An open-backed aluminium column holds a 200 W power supply that gives off about 25 W, and its back must be closed against fingers yet opened for service, on 150 machines a year. From the column's centre line and the lower end of the opening, the opening is 243 mm high and 150 mm wide between lips 6 mm thick that can be tapped; a fixed panel lies below, a beam above, and live terminals reach from 20 to 38 mm up. A cable tray crosses 40 mm behind the column between 112 and 149 mm and stays in place during service, and its posts, 8 mm across corners, stand on the right lip at 94 mm.

The tray hides the middle of the lid from a screwdriver, so the six M4 screws sit at 12, 90 and 230 mm, all outside its band. A flat 2 mm aluminium sheet needs no folds, and being flat it draws back and slides out sideways through the 40 mm gap, away from the posts.

It is 176 mm wide. That overlaps both lips by 13 mm and stops 2 mm short of the posts. The height of 242 mm leaves 0.5 mm at each end. The screws stand 82 mm from the centre line, well onto the lips.

Four groups of six upright slots, 3 x 18 mm, let air in low and out high. The lower groups start 67 mm up, about 30 mm above the terminals, and a 3 mm slot keeps fingers out. Nothing is mounted on the lid, so no lead has to be unplugged to take it off.

The part in CadQuery (millimetres):

```python
"""Supply lid. A plain cover; it slides out between column and tray. Its vents lie above the supply's terminals.
Its origin is on the column's back face and centre line, halfway up the opening: 121.5 mm above the opening's lower end. z points up."""

import cadquery as cq

SIDES = (-1, 1)
CLEAR = {3: 3.4, 4: 4.5, 5: 5.5, 6: 6.6, 8: 9}
COLUMN_TOP = 413
LID_W, LID_T, LID_SCREW_X, LID_GAP = 176, 2, 82, 0.5
INLET_PANEL_TOP = 170
LIDS = dict(supply=(INLET_PANEL_TOP, COLUMN_TOP, (182, 260, 400)))  # from, to, heights of the screws


def lid_blank(name):
    """A lid or panel with its screw holes; together they close each column from the frame to the beam."""
    z0, z1, heights = LIDS[name]
    screws = [(u * LID_SCREW_X, z - (z0 + z1) / 2) for u in SIDES for z in heights]
    return (
        cq.Workplane("XZ")
        .rect(LID_W, z1 - z0 - 2 * LID_GAP)
        .extrude(-LID_T)
        .edges("|Y")
        .fillet(2)
        .pushPoints(screws)
        .circle(CLEAR[4] / 2)
        .cutBlind(-LID_T)
    )


def vents(x, z):
    return [(x + 7 * (i - 2.5), z) for i in range(6)]


lid = (
    lid_blank("supply")
    .pushPoints([p for s in SIDES for z in (-45, 90) for p in vents(s * 35, z)])
    .slot2D(18, 3, 90)
    .cutBlind(-LID_T)
)

result = lid
```
